The outer case of a tap's spray head is held in a wet hand and must look like brushed stainless steel; z = 0 is the outlet and z = 89 the top, which meets a 27 mm spout. From below it takes a valve body, sealed at z = 28.5 by an O-ring (23 mm bore, 1.5 mm cord) and shouldered at z = 87, whose 15.3 mm square neck, with 3 mm corner radii and one corner toward the rocker, must not turn, and then a nozzle ring with an M27 x 1 thread from z = 3.6 to 9 and an O-ring, also of 1.5 mm cord, at z = 2.4 on a 25.5 mm root. A thumb rocker, 13 by 37 mm, stands out of one side with its middle at z = 51. Below the upper seal it may see 10 bar and 70 °C; it should stay under 34 mm across, and 50,000 a year are needed.

Plated ABS gives the steel look on a shape with a window and a taper, straight from a mould. A slide forms the window; the thread is turned, then the shell is nickel plated and brushed.

Outside it runs from 30.5 mm at the outlet to 27 mm, flush with the spout. The bore tapers from 26 to 23.2 mm, which gives the core draft and keeps the wall near 2 mm. At z = 28.5 the bore is 25.3 mm and squeezes the O-ring by 22 percent; the 27.8 mm mouth squeezes the lower one about as much. Round the mouth 1.3 mm remains, and 10 bar stresses it to 1 × 27.8 / (2 × 1.3) = 11 MPa.

The window is 14.2 by 38.4 mm and begins at z = 31.8, above the upper seal, so it stays dry. The top is a 2 mm wall with a 15.6 mm square hole, which keys the neck.

The part in CadQuery (millimetres):

```python
"""Head shell."""

import cadquery as cq

EDGE = 0.3
SPOUT_D = 27
HEAD_L, HEAD_D = 89, 30.5
ROCKER_L = 37
ROCKER_W = 13
ROCKER_GAP = (0.7, 0.6)
ROCKER_X = 8.7
ROCKER_Z = 51
SHELL_MOUTH, SHELL_MOUTH_L, SHELL_THREAD, SHELL_THREAD_END = 27.8, 3.6, 27, 10.5  # M27 x 1
SHELL_BORE, SHELL_CAP, SHELL_KEY = (26, 23.2), 2, 15.6


def spin(outline):
    """Revolves an outline of (diameter, z) about Z."""
    points = [(d / 2, z) for d, z in outline]
    return cq.Workplane("XZ").polyline(points).close().revolve(360, (0, 0), (0, 1))


CAP_Z = HEAD_L - SHELL_CAP
SHELL_INSIDE = [(0, 0), (SHELL_MOUTH + 0.7, 0), (SHELL_MOUTH + 0.06, 0.9), (SHELL_MOUTH, SHELL_MOUTH_L),
                (SHELL_BORE[0] + 0.13, SHELL_MOUTH_L), (SHELL_BORE[0], SHELL_THREAD_END), (SHELL_BORE[1], CAP_Z), (0, CAP_Z)]


def make_shell_blank():
    shell = spin([(0, 0), (HEAD_D, 0), (SPOUT_D, HEAD_L), (0, HEAD_L)]).edges("%CIRCLE").chamfer(EDGE)
    key = (  # the square keys the valve body
        cq.Workplane("XY", origin=(0, 0, CAP_Z))
        .rect(SHELL_KEY, SHELL_KEY)
        .extrude(SHELL_CAP)
        .edges("|Z")
        .fillet(3)
        .rotate((0, 0, 0), (0, 0, 1), 45)
    )
    return shell.cut(spin(SHELL_INSIDE)).cut(key).cut(make_rocker_window())


def make_rocker_window():
    outline = (
        cq.Sketch()
        .rect(ROCKER_W + 2 * ROCKER_GAP[1], ROCKER_L + 2 * ROCKER_GAP[0])
        .vertices()
        .fillet(1.2)
        .reset()
    )
    return (
        cq.Workplane("YZ", origin=(ROCKER_X - 1, 0, ROCKER_Z))
        .placeSketch(outline)
        .extrude(HEAD_D, taper=-0.6)
    )


thread = cq.Workplane("XY").circle(SHELL_THREAD / 2).extrude(SHELL_THREAD_END)

result = make_shell_blank().cut(thread)
```
